- Closes the open outer slot of a cabinet rail, so that oil and metal dust don't collect in it.
- The slot's mouth is 8.2 mm wide between lips 4 mm thick. Behind the lips it widens to 20 mm; it is 12.5 mm deep in all.
- The rail runs between two corner posts whose faces are 340 mm apart.
- It must lie flush with the rail, go in by hand without tools, and come out again when something is to be fixed in the slot.
- No load but a wiping hand. Oil mist.
- 1200 a year.

A thin section that snaps in along its whole length is natural work for PVC extrusion, cut to length with no further step.

The strip is a channel. Its face is 8.1 mm wide and 1.1 mm thick, which leaves 0.05 mm a side in the mouth. Two legs reach 12.2 mm in. Where the lips end, at 4 mm, each leg steps out to 9.0 mm overall, so a barb of 0.4 mm catches behind each lip. Below the barbs the legs taper to 7.8 mm, narrower than the mouth, so the strip finds its way in and thumb pressure springs the legs together.

The legs are this long to keep the strip flush. The barbs only keep it from coming out, and its face is narrower than the mouth, so with legs of 6 mm the thumb that snaps it in, or a wiping hand, could push it 6.5 mm down. Legs of 12.2 mm end 0.3 mm above the slot's floor, which is 8 mm wide and takes their tips, so the face can sink 0.3 mm at most.

The length is 338 mm. That leaves 1 mm at each post, so the strip never has to be forced between them.

CAD program (FreeCAD, mm):

```python
"""Short strip."""

import FreeCAD as App
import Part
from FreeCAD import Vector


def both(size, middle=0):
    return (middle - size, middle + size)


CAB_W = 500
POST = 80
STRIP_SECTION = [(-4.05, 0), (4.05, 0), (4.05, -4), (4.5, -4), (3.9, -12.2), (3, -12.2), (3, -1.1), (-3, -1.1), (-3, -12.2), (-3.9, -12.2), (-4.5, -4), (-4.05, -4)]  # the slot's floor, at -12.5, stops the legs
SHORT_RAIL = CAB_W - 2 * POST

length = SHORT_RAIL

start, end = both(length / 2 - 1)
points = [Vector(x, start, z) for x, z in STRIP_SECTION]
outline = Part.makePolygon(points + points[:1])
strip = Part.Face(outline).extrude(Vector(0, end - start, 0))

result = strip
Part.show(result)
```
